- Two of these, identical, make the middle of a three-stage toy gear train. Each stage is 4 to 1, module 0.5, and each pair of centres is 12.5 mm apart.
- Along the pins, from the middle of the output wheel:
  - output wheel, 40 teeth, shift −0.3: −1.2 to 1.2 mm;
  - motor's pinion, 10 teeth, shift +0.3: 4.6 to 8.6 mm;
  - a clutch disc of 13 mm on the output shaft: 1.2 to 3.2 mm;
  - case walls: −9 and 9 mm.
- Each gear turns on a fixed steel pin of 2 mm.
- The output shaft is 3 mm thick, with a collar of 3.8 mm from 3.2 to 4.2 mm, and gives at most 33 mN m.
- Fastest gear: 1,250 rpm. Greased, indoors.
- 200,000 a year.

Using one gear in both places saves a mould, and it sets the proportions. Each has a wheel of 40 teeth, 2 mm wide, and a pinion of 10 teeth, 5.9 mm long.

The wheels are 20.6 mm across but only 12.5 mm apart, so they must run in different planes. I put one at 6.4 to 8.4 mm and the other at 4 to 6 mm. The long pinion then reaches its partner from either place: the first covers the second wheel, and the second reaches down to −1.9 mm, past the output wheel.

The hardest-worked tooth is on the second pinion. There 33 mN m on a 10 mm radius is 3.3 N over 2.4 mm of width, roughly 10 MPa at the root. Acetal takes that and slides well on steel.

The bore is 2.08 mm, for 0.08 mm of play on the pin. It runs the full 7.9 mm, so the gear hardly tilts. Both sets of teeth and the bore are moulded in one half of the tool, so they run true.

CAD program (CadQuery, mm):

```python
"""Compound gear. The wheel stands on z = 0 and the pinion hangs under it."""

import math
import cadquery as cq

MODULE, PINION_TEETH, WHEEL_TEETH, SHIFT, BACKLASH = 0.5, 10, 40, 0.3, 0.05
GEAR_PLAY = 0.08  # in the diameter of each wheel's bearing; the teeth keep a contact ratio over 1.1 with all of it taken up
WHEEL_W = 2
PINION_W = 5.9
GEAR_PIN_D = 2


def teeth(count, shift, turn=0.0):
    """The outline of an involute gear, with a tooth on +x unless it is turned."""
    pitch, pressure = MODULE * count / 2, math.radians(20)
    base, tip, root = pitch * math.cos(pressure), pitch + MODULE * (1 + shift), pitch - MODULE * (1.25 - shift)
    radii = [root + (tip - 0.03 - root) * k / 3 for k in range(4)]

    def involute(r):
        a = math.acos(min(base / r, 1))
        return math.tan(a) - a

    def half(r):
        return (MODULE * (math.pi / 2 + 2 * shift * math.tan(pressure)) - BACKLASH) / (2 * pitch) + involute(pitch) - involute(r)

    def flank(k, way):
        angles = [math.radians(turn + 360 * k / count) + way * half(r) for r in radii]
        return [(r * math.cos(a), r * math.sin(a)) for r, a in zip(radii, angles)]

    outline = cq.Workplane("XY").moveTo(*flank(0, -1)[0])
    for k in range(count):
        up, down = flank(k, -1), flank(k, 1)[::-1]
        outline = (
            outline.spline(up[1:], includeCurrent=True)
            .lineTo(*down[0])
            .spline(down[1:], includeCurrent=True)
            .lineTo(*flank(k + 1, -1)[0])
        )
    return outline.close()


wheel = teeth(WHEEL_TEETH, -SHIFT).extrude(WHEEL_W)
pinion = teeth(PINION_TEETH, SHIFT, 180 / PINION_TEETH).extrude(-PINION_W)

gear = (
    wheel.union(pinion)
    .faces(">Z")
    .workplane(origin=(0, 0, 0))
    .hole(GEAR_PIN_D + GEAR_PLAY)
    .faces("<Z")
    .edges("%CIRCLE")
    .chamfer(0.15)
)

result = gear
```
